A toy robot's shoulder guard turns with the arm, from 30° back to 90° forward, close beside the trunk. This is its front half; the seam contains the shoulder axis. Distances run outward along that axis, from a plane 0.5 mm clear of the trunk.

- From 0 to 7.8 it surrounds the shoulder hub: 9.2 mm round, with flats front and back 7.4 apart and one below, 3.7 from the axis.
- From 7.8 to 21.2 lies the upper arm's boss: 13.6 mm round, flats front and back 11.8 apart. Its top is cut off 2.2 above the axis, except from 10.5 to 18.5; up to 10.5 the hub stands out of it, to 4.6 above the axis. The arm, 4.4 thick with its middle at 14.5, has a round head about the axis, 16.4 across, and hangs down from it about as wide fore and aft.
- The guard may not turn on hub or arm.
- The back half brings a 2.6 mm peg at 6, 10.5 above the axis, and a socket for a 5 mm screw post at 21.5, 12 below; the post enters it by 1.2.
- A 5 mm accessory peg, carrying up to 20 g, enters from above at 7, on the seam.

Knocks and falls are normal. 100,000 a year.

The guard sweeps past the trunk, so its inner wall is flat and square to the shoulder axis: the gap then stays the same at every angle.

ABS, moulded and drawn forward from the seam, suits the domed shape with raised plates. Walls are 1.7 mm.

To stop it turning, the opening in the inner wall follows the hub's three flats, with 0.08 mm of clearance front and back. Below, its edge leans 3° for the mould, which leaves 0.16 mm at the ends of the flat and 0.3 mm at the seam. A bent rib, 10.8 to 12.1 mm out, follows the flats of the arm's boss and joins the inner wall to make a box. Hub and arm therefore both key the guard, at two places along the axis.

Knocks load the corners, so wall, rib and dome meet inside in a 0.8 mm radius, and the screw post has 0.4 mm at its root. The post stands 1.2 mm over the seam to locate the back half. Half of the 5 mm accessory socket is cut into a raised pad on top. Below, the guard is open for the arm.

The part in CadQuery (millimetres):

```python
"""Left guard front."""

import math
import cadquery as cq

WALL = 1.7
DRAFT, BOSS_DRAFT = 1.0, 0.6  # degrees
SHUT_OFF = 3  # degrees, on the edges of openings, where cavity and core shut on each other
CORNER_R, ROOT_R = 0.8, 0.4  # inside, where walls meet and at the root of a boss
PLAY = 0.15  # across, between a peg or post and its hole
LEAD_IN = 0.4  # on the end of each peg, pin and post
FAR = 45  # clear of any shell, measured from its seam
PILOT, PILOT_DEPTH = 1.8, 17
POST_D = 5
SPIGOT = 1.2  # how far the post enters its seat
PEG_D, PEG_L = 2.6, 2.8  # pegs that locate one half on the other
SOCKET_D = 5  # for the accessory peg
GUARD_ROWS = [(-6, 21, 14.5, 2.6), (7, 29.4, 15.8, 2.6), (19, 32.6, 16.2, 2.6), (32, 32.7, 15.8, 2.6), (45, 30, 14.6, 2.6), (62, 23.6, 12.5, 2.6)]
GUARD_ORIGIN, GUARD_LEAN = (-19.6, 4.9), 49  # its rows follow each other along a line that falls outward
GUARD_HEM = [(0, -12.9), (12.5, -18.6), (25.2, -19.1), (30.9, -22.2), (44, -20.5)]
GUARD_NOTCH = [(0, -14.8), (4, -15), (5.9, -24), (0, -24.4), (-5.9, -24), (-4, -15)]  # (y, z)
GUARD_SILL = -12.5  # the lower edge of its inner wall at the seam
GUARD_PLATES = [([(6.2, 30), (6.1, -8.3), (11.5, -11.3), (17.7, -8.1), (27.1, -8.3), (29.1, -2.8), (36, 3), (20, 30)], 0.6),
                ([(-1, 30), (-1, -25), (46, -25), (46, -8), (34.5, -8), (33.6, -14.5), (25, -15.6), (12.6, -15.2), (3.8, -10.3), (3.8, 30)], 0.5)]
GUARD_RIBS, GUARD_RIB_W = [[(19.4, 18.5), (14.7, 10.6)], [(28.6, 9.6), (22.9, -2)]], 2.6
GUARD_EYE, GUARD_RIVET = 3.6, 1.5  # each rib ends in a round with a sunk rivet
GUARD_PAD = [(1.5, -6), (13, -6), (16.5, -4), (16.5, 0), (1.5, 0)]  # (x, y)
GUARD_SOCKET_X, GUARD_SCREW, GUARD_PEG = 7, (21.5, -12), (6, 10.5)
HUB_NOSE = 9.2
HUB_FLATS = 7.4
ARM_HUB = 13.4
ARM_HUB_WALL = 2.2
GUARD_BOX = [(0.8, -12.2), (12.1, -12.2), (12.1, 30), (10.8, 30), (10.8, -10.7), (0.8, -10.7)]  # a bent rib makes a box of its inner wall, keyed to hub and arm
GUARD_BOX_R = 2.1  # outside its bend
ARM_X = 14.5


def spot(axis, level, u, v):
    """The point (u, v) of a plane across axis: (y, z) across x, (x, z) across y, (x, y) across z."""
    return cq.Vector(*{"x": (level, u, v), "y": (u, level, v), "z": (u, v, level)}[axis])


def slope(degrees):
    return math.tan(math.radians(degrees))


def oblong(u0, u1, v0, v1):
    return [(u0, v0), (u1, v0), (u1, v1), (u0, v1)]


def mitre(a, b, c, by):
    """The corner b of the path a, b, c, moved to its left."""
    normals = [((p[1] - q[1]) / math.dist(p, q), (q[0] - p[0]) / math.dist(p, q)) for p, q in ((a, b), (b, c)) if p != q]
    (u0, v0), (u1, v1) = normals[0], normals[-1]
    k = by / (1 + u0 * u1 + v0 * v1)
    return b[0] + (u0 + u1) * k, b[1] + (v0 + v1) * k


def grown(points, by):
    area = sum(p[0] * q[1] - q[0] * p[1] for p, q in zip(points, points[1:] + points[:1]))
    return [mitre(*corner, -by if area > 0 else by) for corner in zip(points[-1:] + points, points, points[1:] + points[:1])]


def stripe(path, width):
    """The outline of a band along a path."""
    bends = list(zip(path[:1] + path, path, path[1:] + path[-1:]))
    return [mitre(*bend, width / 2) for bend in bends] + [mitre(*bend, -width / 2) for bend in reversed(bends)]


def polygon(points, axis, level):
    return cq.Wire.makePolygon([spot(axis, level, *p) for p in points], close=True)


def prism(points, axis, start, end, draft=0.0):
    """An outline extruded from start to end, narrowing by the draft."""
    if draft:
        tip = grown(points, -abs(end - start) * slope(draft))
        solid = cq.Solid.makeLoft([polygon(points, axis, start), polygon(tip, axis, end)], True)
    else:
        solid = cq.Solid.extrudeLinear(polygon(points, axis, start), [], spot(axis, end - start, 0, 0))
    return cq.Workplane(obj=solid)


def rod(d, axis, at, start, end, draft=0.0):
    """A round of diameter d at start, narrowing by the draft."""
    plane = cq.Plane(spot(axis, start, *at), spot(axis, 0, 1, 0), spot(axis, end - start, 0, 0))
    length = abs(end - start)
    if draft:
        solid = cq.Solid.makeCone(d / 2, d / 2 - length * slope(draft), length)
    else:
        solid = cq.Solid.makeCylinder(d / 2, length)
    return cq.Workplane(obj=solid.moved(cq.Location(plane)))


def flowing(rows, grow):
    """The front half of a smooth body, reaching a little past y = 0.
    Rows: z, half width, depth, fullness (2 is an ellipse)."""
    past = 3
    wires = []
    for k, row in enumerate(rows):
        below, above = rows[max(k - 1, 0)], rows[min(k + 1, len(rows) - 1)]
        leans = [(above[i] - below[i]) / (above[0] - below[0]) for i in (1, 2)]
        lift = -grow * leans[0] / math.hypot(1, leans[0])
        width, depth = (size + grow * math.hypot(1, lean) + lean * lift for size, lean in zip(row[1:3], leans))
        z, full = row[0] + lift, row[3]
        swell = (1 - (past / (depth + past)) ** full) ** (-1 / full)
        points = []
        for i in range(15):
            c, s = math.cos(i * math.pi / 14), math.sin(i * math.pi / 14)
            r = (abs(c) ** full + abs(s) ** full) ** (-1 / full)
            reach = r * s * (depth + past) - past
            points.append(cq.Vector(r * c * (width * swell - reach * slope(DRAFT)), -reach, z))
        arch = cq.Edge.makeSpline(points, parameters=list(range(15)))
        wires.append(cq.Wire.assembleEdges([arch, cq.Edge.makeLine(points[-1], points[0])]))
    return cq.Solid.makeLoft(wires)


def tapered(points):
    """An outline drawn out from the seam, true to size about where it meets a shell."""
    return prism(grown(points, 14 * slope(BOSS_DRAFT)), "y", 0, -36, BOSS_DRAFT)


def screw_post():
    """The boss that a screw cuts into: its end has a lead-in, and it grows toward its root by the draft."""
    r = POST_D / 2
    profile = [
        (0, -FAR),
        (r + (SPIGOT + FAR) * slope(BOSS_DRAFT), -FAR),
        (r + LEAD_IN * slope(BOSS_DRAFT), SPIGOT - LEAD_IN),
        (r - LEAD_IN * slope(30), SPIGOT),
        (0, SPIGOT),
    ]
    x, z = GUARD_SCREW
    return (
        cq.Workplane("XY", origin=(x, 0, z))
        .polyline(profile)
        .close()
        .revolve(360, (0, 0), (0, 1))
        .cut(rod(PILOT, "y", GUARD_SCREW, SPIGOT, SPIGOT - PILOT_DEPTH, BOSS_DRAFT))
    )


def peg_pillar():
    """A pillar up to the seam, with the hole for a peg."""
    hole = rod(PEG_D + PLAY, "y", GUARD_PEG, 0, -PILOT_DEPTH, BOSS_DRAFT)
    return rod(POST_D, "y", GUARD_PEG, 0, -FAR, -BOSS_DRAFT).cut(hole)


def guard_dome(grow=0.0):
    place = cq.Location((GUARD_ORIGIN[0], 0, GUARD_ORIGIN[1]), (0, 1, 0), 90 + GUARD_LEAN)
    return cq.Workplane(obj=flowing(GUARD_ROWS, grow).moved(place))


def guard_body(rise=0.0):
    outline = GUARD_HEM + [(44, 34), (GUARD_HEM[0][0], 34)]
    return guard_dome(rise).intersect(prism(outline, "y", 0, -FAR, BOSS_DRAFT))


def hub_nose(start, end, play, lean):
    """Round with a flat in front, behind and below, along x. The lower flat leans to both sides."""
    nose = rod(HUB_NOSE + 2 * play - 2 * start * slope(BOSS_DRAFT), "x", (0, 0), start, end, BOSS_DRAFT)
    half = HUB_FLATS / 2 + play - start * slope(BOSS_DRAFT)
    flats = [(-half, -half), (0, -half * (1 + slope(lean))), (half, -half), (half, 9), (-half, 9)]
    return nose.intersect(prism(flats, "x", start - 1, end + 1, BOSS_DRAFT))


def arm_boss(end, play):
    """Round with two flats, along x from the arm's seam."""
    r, half = (size / 2 + ARM_HUB_WALL + play for size in (HUB_NOSE, HUB_FLATS))
    flats = prism(oblong(-half, half, -9, 9), "x", 0, end, BOSS_DRAFT)
    return rod(2 * r, "x", (0, 0), 0, end, BOSS_DRAFT).intersect(flats)


def guard_room():
    """What is hollow in the half, open below the hem. Its edges are rounded: they are the corners at which wall, rib and dome meet."""
    outline = prism(oblong(WALL, 44, GUARD_SILL - 4, 34), "y", 1, -FAR, BOSS_DRAFT).union(
        prism(oblong(-FAR, FAR, GUARD_HEM[3][1] - 3, GUARD_SILL), "y", 1, -FAR, SHUT_OFF)
    )
    bend = spot("y", -FAR / 2, *GUARD_BOX[1])
    rib = (
        prism(GUARD_BOX, "y", 1, -FAR, -BOSS_DRAFT)
        .edges(cq.selectors.NearestToPointSelector(bend.toTuple()))
        .fillet(GUARD_BOX_R)
    )
    room = guard_dome(-WALL).intersect(outline).cut(rib)

    def over_sill(edge):
        x, y, z = edge.positionAt(0.5).toTuple()
        return y < -1 and z > GUARD_SILL + (x < WALL + 1)

    def sharp(edge):
        middle = edge.positionAt(0.5)
        a, b = (face.normalAt(middle) for face in edge.ancestors(room.val(), "Face").Faces())
        return a.cross(b).Length > 0.3

    return room.edges().filter(lambda edge: over_sill(edge) and sharp(edge)).fillet(CORNER_R)


def at_root(edge):
    """Whether an edge runs around a boss where it meets the shell."""
    x, y, z = edge.positionAt(0.5).toTuple()
    near = min(math.dist((x, z), at) for at in (GUARD_SCREW, GUARD_PEG)) < POST_D / 2 + 0.3
    return near and y < -PEG_L and edge.Length() > math.pi * PEG_D and edge.geomType() != "LINE"


def make_left_guard_front():
    half = guard_body()
    for outline, height in GUARD_PLATES:
        half = half.union(guard_body(height).intersect(tapered(outline)))
    for rib in GUARD_RIBS:
        half = half.union(guard_dome(1.5).intersect(tapered(stripe(rib, GUARD_RIB_W))))
    for rib in GUARD_RIBS:
        half = half.union(guard_dome(1.7).intersect(rod(GUARD_EYE + 0.3, "y", rib[-1], -3, -FAR, BOSS_DRAFT)))
    for rib in GUARD_RIBS:
        half = half.cut(rod(GUARD_RIVET, "y", rib[-1], -3, -FAR, -BOSS_DRAFT).cut(guard_dome(1.1)))
    half = half.union(guard_dome(1.8).intersect(prism(GUARD_PAD, "z", 8, 30)))

    # the room less its bosses, which are rounded at their roots
    post = screw_post()
    room = guard_room().cut(post).cut(peg_pillar())
    half = half.cut(room.edges().filter(at_root).fillet(ROOT_R))

    # the end of the post stands over the seam
    half = half.union(post.intersect(prism(oblong(-400, 400, -400, 400), "y", 0, 200)))

    return (
        half.cut(hub_nose(-FAR, WALL + 1, 0.08, SHUT_OFF))
        .cut(arm_boss(-ARM_HUB / 2, 0.1).translate((ARM_X, 0, 0)))
        .cut(rod(SOCKET_D, "z", (GUARD_SOCKET_X, 0), 14, FAR))
        .cut(prism(GUARD_NOTCH, "x", 30, 30 + FAR))
    )


result = make_left_guard_front()
```
